Under a flat metal arm that rises and sinks with a lifting column hangs a small circuit board, and this part covers it. Measured from the board's middle and down from the arm, the board is 54 x 42 mm, held at 12 mm by M3 screws at (±23, ±17). The arm is 64 mm wide and ends at x = 36, and offers M3 threads at (±30.5, ±26.5). An M20 gland for a 14 mm cable conduit enters from below at x = 10; its lock nut is 24 mm across flats and 5 high, and the hanging conduit pulls with about 5 N. The column's fixed cap begins at x = -60, and fingers need 25 mm between it and the box. For the same reason the box and its fastenings may reach down 37 mm at most. There are chips in the air, and 20 boxes are needed a year.

For 20 small boxes a year a mould makes no sense, so I print it in PA12 powder and paint it. It is a plain tub, open toward the arm, which serves as its lid.

The outside is 70 x 62 mm, which stays under the arm and leaves exactly 25 mm to the column's cap. It is 34 mm deep. The 3 mm screw heads below then just reach the 37 mm limit. The gland's nut ends 26.5 mm below the arm, clear of the board's screws at about 17.

Walls and floor are 2.5 mm. Four pillars of 7 mm in the corners run the full depth and merge with the walls. Long M3 screws pass through them into the arm, so tightening presses on solid columns and does not bend the floor. The gland's hole is 20.5 mm. Outer corners are rounded by 4 mm, and the lower edge by 1 mm, as hands come near it.

The part in OpenSCAD (millimetres):

```openscad
// Amplifier box. Hangs under the yoke's arm; drawn with its open side down.

$fn = 96;
eps = 0.01;

CLEARANCE = 3.4;  // M3
GLAND_X = 102;
BOX_X = 92;
BOX_L = 70;
BOX_W = 62;
BOX_H = 34;
BOX_WALL = 2.5;
BOX_SCREWS = [for (x = [-30.5, 30.5], y = [-26.5, 26.5]) [x, y]];
CORNER_R = 4;
TOP_R = 1;


module rectangle(l, w, r) {
    offset(r = r)
        square([l - 2 * r, w - 2 * r], center = true);
}

// An upright post with a rounded top edge
module post(r, h, edge) {
    rotate_extrude()
        polygon(concat(
            [[0, 0], [r, 0]],
            [for (i = [0:24])
                let (a = i * 90 / 24)
                [r - edge + edge * cos(a), h - edge + edge * sin(a)]],
            [[0, h]]
        ));
}

module shell() {
    hull()
        for (x = [-1, 1], y = [-1, 1])
            translate([x * (BOX_L / 2 - CORNER_R), y * (BOX_W / 2 - CORNER_R), 0])
                post(CORNER_R, BOX_H, TOP_R);
}

// The inside of the box, less the screw pillars
module cavity() {
    difference() {
        translate([0, 0, -eps])
            linear_extrude(BOX_H - BOX_WALL + eps)
                rectangle(BOX_L - 2 * BOX_WALL, BOX_W - 2 * BOX_WALL, 2);
        for (spot = BOX_SCREWS)
            translate([spot[0], spot[1], -2 * eps])
                cylinder(d = 7, h = BOX_H - BOX_WALL + 3 * eps);
    }
}


difference() {
    shell();
    cavity();
    for (spot = BOX_SCREWS)
        translate([spot[0], spot[1], -1])
            cylinder(d = CLEARANCE, h = BOX_H + 2);
    translate([GLAND_X - BOX_X, 0, BOX_H - BOX_WALL - 1])
        cylinder(d = 20.5, h = BOX_WALL + 2);  // gland M20 x 1.5
}
```
